- Holds the hydraulic buffer that stops a circuit breaker's drive bar at the end of each opening.
- Datum: the buffer's axis, and the inner face of the stainless end wall that it points at.
- Buffer: body threaded M25 x 1.5 over its whole 44 mm. Its stop face stands 47 mm from the wall and is set by screwing the body in or out. A lock nut, 6 mm high and 32 mm across flats, must stay within reach of a spanner.
- A stainless rim runs along the wall's foot. It is 30 mm wide, and its upper face lies 18 mm below the axis.
- Load: 14 J over a stroke of 8 mm, toward the wall, 10,000 times.
- Dry inside the box, but condensation is possible.
- One in each breaker, 1,500 a year.

The buffer pushes with 14 J/8 mm = 1,750 N on average, straight at the end wall. A plain threaded ring welded against that wall passes the push on in compression: its end has about 635 mm², so 2.8 MPa.

I turn it from stainless 304 bar, which welds to wall and rim without a change of metal and doesn't rust where the zinc of a plated part would burn off.

It is 38 mm across. That leaves 6.5 mm outside the M25 x 1.5 thread, which keeps the weld away from it. A full round would reach 1 mm into the rim, so a flat is milled 18 mm from the axis. There the boss lies on the rim and can be welded to it as well.

The length of 30 mm matches the rim's width. It holds 27 mm of the buffer's thread and leaves 17 mm in front of it: 6 for the lock nut and 11 bare. For setting, the body can go 47 - 44 = 3 mm in before its back meets the wall, and 7 mm out with 20 mm of its thread still held.

The part in FreeCAD (millimetres):

```python
"""Buffer boss."""

import FreeCAD as App
import Part
from FreeCAD import Vector

RIM_Z = 38
RIM_T = 5
BUFFER_BOSS_D, BUFFER_BOSS_L, BUFFER_Z = 38, 30, 61  # the boss lies on the rim, which is as wide as that there and stiffens the end wall
BUFFER_THREAD = 25

boss = Part.makeCylinder(BUFFER_BOSS_D / 2, BUFFER_BOSS_L)
boss = boss.cut(Part.makeCylinder(BUFFER_THREAD / 2, BUFFER_BOSS_L))
below_rim = Part.makeBox(
    2 * BUFFER_THREAD,
    RIM_Z + RIM_T - BUFFER_Z + BUFFER_BOSS_D,
    BUFFER_BOSS_L,
    Vector(-BUFFER_THREAD, -BUFFER_BOSS_D, 0),
)
boss = boss.cut(below_rim).removeSplitter()

result = boss
Part.show(result)
```
